This piece joins a blade disc to its motor. Datum: the shoulder on the motor's shaft, a step 1 mm high where its flat ends; distances run down from it.

- Shaft: 8 mm across with one flat, 7 mm over the flat, from 0 to 9.8, with an M4 thread in its end. A 12 mm washer and a screw close the end.
- Disc: seats at 10 mm. A centring ring with a bore of 35.4 mm rises 2 mm above the seat. Three M4 screws come up through it on a radius of 12.5 mm, with 5 mm of thread.
- Above, screw heads reach down to 3.2 mm, from a radius of 17 outward, and a cover leaves an 18 mm way round the shaft.
- 0.6 N m peak at 2,800 rpm. A lost blade leaves 17 N of imbalance.
- Wet grass and its juices.

The year's quantity is 120,000.

The bore needs a flat, which is slow to cut but free in a pressed part. So I press it from stainless powder and sinter it; only the three M4 threads are drilled and tapped afterwards. Stainless stands up to grass juice, and its threads survive disc changes better than plastic would.

The shape has two levels, as a press likes. The flange is 35 mm across and 5 thick: it fills the disc's centring ring with 0.2 mm of room a side and gives the screws their 5 mm of thread. Its upper face lies at 5 mm, 1.8 clear of the screw heads above. A boss of 15 mm carries on to the shaft's shoulder and passes the 18 mm way.

Together they hold the shaft over nearly 10 mm, in a bore of 8.06, so the disc leans by no more than 0.6 mm at a radius of 100 mm. The end screw clamps the boss against the shoulder. That step bears on only 3.5 mm², at one side, so the screw is tightened to 0.3 N m above the drag of its locking patch: some 375 N, or 107 MPa, and up to a third more where friction is low, 143 MPa, where the sintered steel yields at about 200. The usual 1.5 N m would crush it. The flat takes the torque.

CAD program (build123d, mm):

```python
"""Disc hub. z runs up: the shaft's shoulder lies at z = 79, and the disc's seat at z = 69."""

import math
from build123d import *

DRAFT = 1
CUT = Mode.SUBTRACT
DISC_PCR = 12.5


def rect(w, h, r=0, at=(0, 0)):
    return [(at[0] + u * w / 2, at[1] + v * h / 2, r) for u, v in ((1, -1), (1, 1), (-1, 1), (-1, -1))]


def slope(degrees):
    return math.tan(math.radians(degrees))


def outline(corners, inset=0):
    """A sketch through corners (x, y, radius), moved in by inset."""
    points = [Vector(*c[:2]) for c in corners]
    if sum(a.cross(b).Z for a, b in zip(points, points[1:] + points[:1])) < 0:
        return outline(corners[::-1], inset)
    bends = []
    for k, (point, corner) in enumerate(zip(points, corners)):
        come, go = (point - points[k - 1]).normalized(), (points[(k + 1) % len(points)] - point).normalized()
        turn = math.atan2(come.cross(go).Z, come.dot(go))
        inward = Vector(0, 0, 1).cross(come + go).normalized()
        point += inward * inset / math.cos(turn / 2)
        r = math.copysign(max(corner[2] - math.copysign(1, turn) * inset, 0.4), turn) if corner[2:] and corner[2] else 0
        bends.append((point - come * r * math.tan(turn / 2), point + inward * r * (1 / math.cos(turn / 2) - 1), point + go * r * math.tan(turn / 2)))
    edges = []
    for last, bend in zip(bends[-1:] + bends, bends):
        edges.append(Edge.make_line(last[2], bend[0]))
        if bend[0] != bend[2]:
            edges.append(Edge.make_three_point_arc(*bend))
    return Face(Wire(edges))


def prism(corners, z0, z1, taper=DRAFT, inset=0, plane=Plane.XY):
    """An extrusion that has its size at z0 and narrows toward z1 by taper, or widens if that is negative."""
    if taper < 0:
        return prism(corners, z1, z0, -taper, inset + abs(z1 - z0) * slope(taper), plane)
    face = Pos(0, 0, z0) * outline(corners, inset)
    face = face if (face.normal_at().Z > 0) == (z1 > z0) else -face
    return plane.location * (Solid.extrude_taper(face, (0, 0, z1 - z0), taper) if taper else Solid.extrude(face, (0, 0, z1 - z0)))


def pin(d, z0, z1, taper=0, at=(0, 0), plane=Plane.XY):
    """A boss or a hole: d across at z0, narrowing toward z1."""
    base, length = Plane((*at[:2], z0), x_dir=(1, 0, 0), z_dir=(0, 0, z1 - z0)), abs(z1 - z0)
    return plane.location * (Solid.make_cone(d / 2, d / 2 - length * slope(taper), length, base) if taper else Solid.make_cylinder(d / 2, length, base))


HUB_Z = (69, 74, 79)


def d_shaft(d, z0, z1):
    return pin(d, z0, z1) & prism(rect(12, 12, 0, (d / 2 - 7, 0)), z0, z1, 0)


def disc_hub_compact():
    with BuildPart() as hub:
        add([pin(35, *HUB_Z[:2]), pin(15, *HUB_Z[1:])])
        add(d_shaft(8.06, 65, 80), mode=CUT)
    return hub.part


with BuildPart() as hub:
    add(disc_hub_compact())
    with PolarLocations(DISC_PCR, 3, 30):
        add(pin(4, *HUB_Z[:2]), mode=CUT)

result = hub.part
```
